- An intermediate gear for a brush drive. The same part is used twice in a row in each drive, and a robot has two drives: 400,000 a year.
- All axes are 14 mm apart. Teeth are module 0.5, 20°.
- The first one is driven by a motor pinion of 12 teeth, shift +0.3. The second drives an output wheel of 44 teeth, shift −0.3, with a 3 mm face.
- Each turns on a fixed 2 mm steel pin.
- Height from the case floor's underside: the slower gear has room from 2.1 to 8.8 mm, the faster from 5.5 to 12.2 mm. The output wheel's teeth lie from 2.2 to 5.2 mm, the motor pinion's from 8.3 to 12.3 mm.
- Worst torque: 13.6 N mm on the slower gear at 550 rpm. The faster runs at 2,000 rpm.
- Greased, closed case.

Each copy must take a 12-tooth pinion at one level and drive a 44-tooth wheel at the next. It is therefore a 44-tooth wheel with a 12-tooth pinion under it, in one piece. Profile shifts of −0.3 and +0.3 keep the 14 mm centres and spare the small pinion from undercut.

The wheel's face is 3 mm and the pinion is 3.4 mm long. The extra 0.4 mm is the gap between one wheel and the next, which overlap in plan. The whole gear is 6.4 mm high and has 0.3 mm of end play.

Acetal slides well on a steel pin; the bore is 2.1 mm. The worst tooth force is 13.6 / 3 = 4.5 N, or about 10 MPa at the pinion's roots with a form factor of 0.3.

It is injection moulded. A recess 17 mm across thins the web to 1.8 mm, so the disc cools evenly and the teeth stay round. A 5.6 mm hub keeps the bore at full length.

The model, in FreeCAD:

```python
"""Side gear. z = 0 is the pinion's lower end: 2.2 mm above the case floor's underside for the slower gear, 5.6 mm for the faster."""

from math import acos, cos, degrees, pi, radians, sin, tan

import FreeCAD as App
import Part
from FreeCAD import Vector


def polar(radius, angle):
    return Vector(radius * cos(radians(angle)), radius * sin(radians(angle)), 0)


FINE = 0.5
PINION = 12
SHIFT = 0.3
BACKLASH = 0.12
SIDE_TEETH = 44
GEAR_PIN = 2
WEB = 1.8
SIDE_LEVELS = (2.2, 5.6, 9)
SIDE_FACE = 3


def teeth(module, count, shift, on_axis):
    """Spur teeth, 20 degrees, with either a tooth or a gap on the x axis."""
    pitch, involute, step = module * count / 2, lambda a: tan(a) - a, 360 / count
    base, root, tip = pitch * cos(radians(20)), pitch - (1.25 - shift) * module, pitch + (1 + shift) * module
    thick = module * (pi / 2 + 2 * shift * tan(radians(20)) - BACKLASH / 2)
    half = lambda r: degrees(thick / 2 / pitch + involute(radians(20)) - involute(acos(min(base / r, 1))))
    flank, edges = (max(base, root), (max(base, root) + tip) / 2, tip), []
    for a in ((k + (0 if on_axis else 0.5)) * step for k in range(count)):
        if root < base:
            edges.append(Part.LineSegment(polar(root, a - half(base)), polar(base, a - half(base))).toShape())
        edges.append(Part.Arc(*(polar(r, a - half(r)) for r in flank)).toShape())
        edges.append(Part.Arc(*(polar(tip, a + way * half(tip)) for way in (-1, 0, 1))).toShape())
        edges.append(Part.Arc(*(polar(r, a + half(r)) for r in reversed(flank))).toShape())
        if root < base:
            edges.append(Part.LineSegment(polar(base, a + half(base)), polar(root, a + half(base))).toShape())
        edges.append(Part.Arc(*(polar(root, a + turn) for turn in (half(root), step / 2, step - half(root)))).toShape())
    return Part.Face(Part.Wire(edges))


def pinion_teeth(module):
    return teeth(module, PINION, SHIFT, True)


def wheel_teeth(module, count):
    return teeth(module, count, -SHIFT, False)


low = SIDE_LEVELS[1] - SIDE_LEVELS[0]
high = low + SIDE_FACE
floor = low + WEB

wheel = wheel_teeth(FINE, SIDE_TEETH).extrude(Vector(0, 0, high - low))
wheel.translate(Vector(0, 0, low))
pinion = pinion_teeth(FINE).extrude(Vector(0, 0, low))
gear = wheel.fuse(pinion)

# The recess narrows toward its floor by 3 degrees.
recess = Part.makeCone(17 / 2 - (high - floor) * tan(radians(3)), 17 / 2, high - floor, Vector(0, 0, floor))
hub = Part.makeCylinder(5.6 / 2, high - floor, Vector(0, 0, floor))
gear = gear.cut(recess).fuse(hub).removeSplitter()

# The pin's hole, with a lead-in at its start.
bore = (GEAR_PIN + 0.1) / 2
lead = 0.3
hole = Part.makeCylinder(bore, high).fuse(Part.makeCone(bore, bore + lead, lead, Vector(0, 0, high - lead)))
gear = gear.cut(hole).removeSplitter()

result = gear
Part.show(result)
```
